This is one half of a hollow arm link that joins two rotary drives at right angles. The origin is where the axes meet: roll along x, pitch along z. The link splits at y = 0, and this half lies on the −y side. The other half's face stands back 0.3 mm from the split, except below z = −68, where it bears on this half.

Both drives offer a ring groove, 6 mm wide and 75 mm in diameter at its root, between ribs of 79 mm. The groove centres are at x = −105 and z = −19. Each groove's flank toward the link's inside is square; the other slopes at 30°. On the roll drive a key, 5 mm wide and 10 mm long, stands at −y with its top 40.6 mm from the axis.

The next link turns as an 86 mm barrel above z = 0. A 68 mm cap closes a 54 mm opening at z = −77.5. Wires run inside. Either drive can give 87 Nm, which bends the other's seat. There must be no play. People touch the link. We need 20 a year.

The shell must carry 87 Nm around a right angle and leave its middle free for wires. I cast it in A356 by the lost-wax process, because a 2.5 mm wall that blends two barrels would be slow to mill from solid. It is aged to T6 before machining.

Half of each 6 mm land lies in this shell. The land's outer flank slopes at 30°, so closing the link wedges it against the groove's square flank and takes up the play. Its 75.4 mm bore stays 0.2 mm clear of the groove's root, so that the flanks carry the load. The keyway at the roll seat only sets the angle.

Four M4 threads, 8.2 mm deep in 9 mm bosses, take the screws from the other half. They stand close to the two seats, where the clamping force is needed. The skin stops 0.4 mm short of the roll seam and of the next link.

The model, in CadQuery:

```python
"""Shoulder shell left."""

import math
import cadquery as cq

ROOT = 111
ARM_R, LINK_WALL, SEAM, SPLIT = 43, 2.5, 0.4, 0.01
SHOULDER_END = 80
CAP_RISE = 2.5
CAP_BORE = 54
OUT_SEAT, RIB, KEY = 75, 2, (5, 3)
LAND, CAST_LAND, RIB_W, KEY_LENGTH, KEY_LIFT, OUT_GROOVE_Z, BARREL_SHIFT = 6, 7, 2.5, 10, 0.1, 6, 13
WEDGE_ANGLE, WEDGE_INSET, ROOT_PLAY = 30, 0.8, 0.4  # a land's sloping flank starts inside the ribs' diameter and ends clear of the groove's root
BACK = (-1, 0, 0)
Z = (0, 0, 1)


def block(x, y, z):
    """A box between two values on each axis."""
    size = [abs(b - a) for a, b in (x, y, z)]
    return cq.Workplane("XY").box(*size, centered=False).translate((min(x), min(y), min(z)))


def loop(points):
    edge = cq.Edge.makeSpline([cq.Vector(*p) for p in points], periodic=True, parameters=list(range(len(points) + 1)))
    return cq.Wire.assembleEdges([edge])


def rod(start, end, r_start, r_end, edge, taper=1, wide=1, before=0, beyond=0):
    """Distance from a tapering rod with rounded edges, which may run on before its start or beyond its end."""
    length = math.dist(start, end)
    u, v, w = ((b - a) / length for a, b in zip(start, end))

    def distance(x, y, z):
        x, y, z = x - start[0], (y - start[1]) / wide, z - start[2]
        along = x * u + y * v + z * w
        share = max(along / length, 0)
        radius = r_start + (r_end - r_start) * (share ** taper if share < 1 else 1 + taper * math.tanh(4 * (share - 1)) / 4)
        side = math.sqrt(max(x * x + y * y + z * z - along * along, 0)) - radius + edge
        cap = max(-before - along, along - length - beyond) + edge
        return min(max(side, cap), 0) + math.hypot(max(side, 0), max(cap, 0)) - edge
    return distance


def blended(roll, neck, pitch, seam_x, radii):
    """A neck blended into the drums of two joints; at the roll joint's seam the skin is truly round."""
    def join(a, b, radius):
        return min(a, b) - max(radius - abs(a - b), 0) ** 3 / (6 * radius * radius)

    def distance(x, y, z):
        plain, t = roll(x, y, z), min(max((x - seam_x) / 30, 0), 1)
        return plain + (join(join(plain, neck(x, y, z), radii[0]), pitch(x, y, z), radii[1]) - plain) * t * t * (3 - 2 * t)
    return distance


def section(distance, plane, wall, count=44):
    """The outline, wall below the skin, in a plane whose origin lies inside the link."""
    o, ex, ey = plane.origin.toTuple(), plane.xDir.toTuple(), plane.yDir.toTuple()
    spot = lambda q: [a + b * q.real + c * q.imag for a, b, c in zip(o, ex, ey)]
    gap = lambda q: distance(*spot(q)) + wall

    def settle(q):
        for _ in range(2):
            here = gap(q)
            slope = complex(gap(q + 0.01) - here, gap(q + 0.01j) - here) * 100
            q -= here * slope / abs(slope) ** 2
        return q, slope / abs(slope)

    q = 0j
    while gap(q) < -0.01:
        q -= gap(q) * 0.9
    path = [q]
    while len(path) < 10 or abs(path[-1] - path[0]) > 3:
        q, out = settle(path[-1])
        path[-1:] = q, q + 2.5j * out
    path.append(path[0])
    run = [0]
    for a, b in zip(path, path[1:]):
        run.append(run[-1] + abs(b - a))
    points = []
    for k in range(count):
        s = run[-1] * k / count
        i = max(j for j in range(len(path) - 1) if run[j] <= s)
        points.append(spot(settle(path[i] + (path[i + 1] - path[i]) * (s - run[i]) / (run[i + 1] - run[i]))[0]))
    return loop(points)


SHAPE = blended(rod((-ROOT, 0, 0), (36 - ROOT, 0, 0), ARM_R, 40, 20, 3, before=200), rod((-126, 0, 16), (-5, 0, -50), 29, 29, 29, wide=1.35),
                rod((0, 0, 0), (0, 0, -SHOULDER_END), ARM_R, 34, 14, 4, before=15, beyond=200), -ROOT, (20, 18))
SPINE = [(-ROOT - 36, 0, 0), (-95, 0, 0), (0, 0, -50), (0, 0, -SHOULDER_END - 58)]
WAY = (1, 0, -0.7)
SECTIONS = 38


def skin(wall=0):
    """The link's outer body, or with wall its room; both run on past its seams and its end."""
    way, spine = cq.Vector(*WAY).normalized(), [cq.Vector(*p) for p in SPINE]
    marks, across = [p.dot(way) for p in spine], way.cross(cq.Vector(0, 0, 1)).normalized()
    wires = []
    for k in range(SECTIONS):
        at = marks[0] + (marks[-1] - marks[0]) * k / (SECTIONS - 1)
        i = min(max(sum(m <= at for m in marks), 1), len(marks) - 1)
        centre = spine[i - 1] + (spine[i] - spine[i - 1]) * ((at - marks[i - 1]) / (marks[i] - marks[i - 1]))
        wires.append(section(SHAPE, cq.Plane(centre, across, way), wall))
    return cq.Solid.makeLoft(wires)


ROLL_LAND_X = OUT_GROOVE_Z - ROOT
PITCH_LAND_Z = -BARREL_SHIFT - OUT_GROOVE_Z
RELIEF = ARM_R + 3
SCREWS = [(-87, 24), (-87, -33), (32, -43.5), (-46, PITCH_LAND_Z)]  # x, z
SCREW_D, SCREW_PITCH, SCREW_LENGTH, SCREW_GRIP, SCREW_BOSS = 4, 0.7, 14, 7, 4.5


def link_body(wall=0):
    """The skin between its seam and its end, clear of the next link's barrel; with wall, the room inside."""
    reach = RELIEF + wall
    body = (
        block((-ROOT + SEAM - wall, 60), (-52, 125), (-SHOULDER_END + CAP_RISE + wall, 80))
        .cut(block((-reach, 70), (-60, 60), (-SEAM - 1.2 * wall, 80)))
    )
    if wall:
        # What stands in a link's room: the two lands and the screw bosses.
        half = CAST_LAND / 2
        body = (
            body
            .cut(cq.Workplane("XZ").pushPoints(SCREWS).circle(SCREW_BOSS).extrude(130, both=True))
            .cut(block((ROLL_LAND_X - half, ROLL_LAND_X + half), (-55, 55), (-47, 47)))
            .cut(block((-47, 47), (-55, 55), (PITCH_LAND_Z - half, PITCH_LAND_Z + half)))
        )
    return body.intersect(cq.Workplane(obj=skin(wall)))


def seat(at, way):
    """The turned room of a machined land that wedges into the ring groove of a drive's output housing.
    way points out of the link; the land's outer flank slopes, the other stays square and locates the drive."""
    bore = (OUT_SEAT + ROOT_PLAY) / 2
    wedge = (OUT_SEAT + 2 * RIB - WEDGE_INSET) / 2
    clear = (OUT_SEAT + 2 * RIB + 1 - 0.4) / 2
    top = LAND / 2
    low = top - (wedge - bore) * math.tan(math.radians(WEDGE_ANGLE))
    turned = (
        cq.Workplane("XZ")
        .polyline([
            (0, -LAND), (bore, -LAND), (bore, -top - RIB_W), (clear, -top - RIB_W), (clear, -top), (bore, -top),
            (bore, low), (wedge, top), (clear, top), (clear, top + RIB_W), (bore, top + RIB_W), (bore, LAND), (0, LAND),
        ])
        .close()
        .revolve(360, (0, 0, 0), (0, 1, 0))
    )
    return cq.Workplane(obj=turned.val().moved(cq.Location(cq.Plane(at, (0, -1, 0), way))))


shell = link_body().cut(block((-300, 200), (-100, SPLIT), (-150, 150)))

# The room inside with its mouths and its two seats.
shell = (
    shell
    .cut(link_body(LINK_WALL))
    .cut(cq.Workplane("XY", origin=(0, 0, -5)).circle((OUT_SEAT + 2 * RIB + 1) / 2).extrude(9))
    .cut(cq.Workplane("XY", origin=(0, 0, -SHOULDER_END - 2)).circle(CAP_BORE / 2).extrude(10))
    .cut(seat((ROLL_LAND_X, 0, 0), BACK))
    .cut(seat((0, 0, PITCH_LAND_Z), Z))
)

# For the screws that draw the halves shut; their heads sit in the lid.
thread = SCREW_LENGTH - SCREW_GRIP + 1.2
shell = (
    shell
    .cut(cq.Workplane("XZ").pushPoints(SCREWS).circle(SCREW_D / 2).extrude(thread, both=True))
    .cut(cq.Workplane("XZ").pushPoints(SCREWS).circle((SCREW_D - SCREW_PITCH) / 2).extrude(thread + 2 * SCREW_PITCH, both=True))
)

# The keyway at the crown of the roll seat; its floor looks at the axis.
keyway_floor = cq.Plane((ROLL_LAND_X, OUT_SEAT / 2 + KEY[1] + 2 * KEY_LIFT, 0), BACK, (0, -1, 0))
shell = shell.cut(cq.Workplane(keyway_floor).slot2D(KEY_LENGTH + KEY[0], KEY[0]).extrude(KEY[1] + 1))

result = shell.mirror("XZ")
```
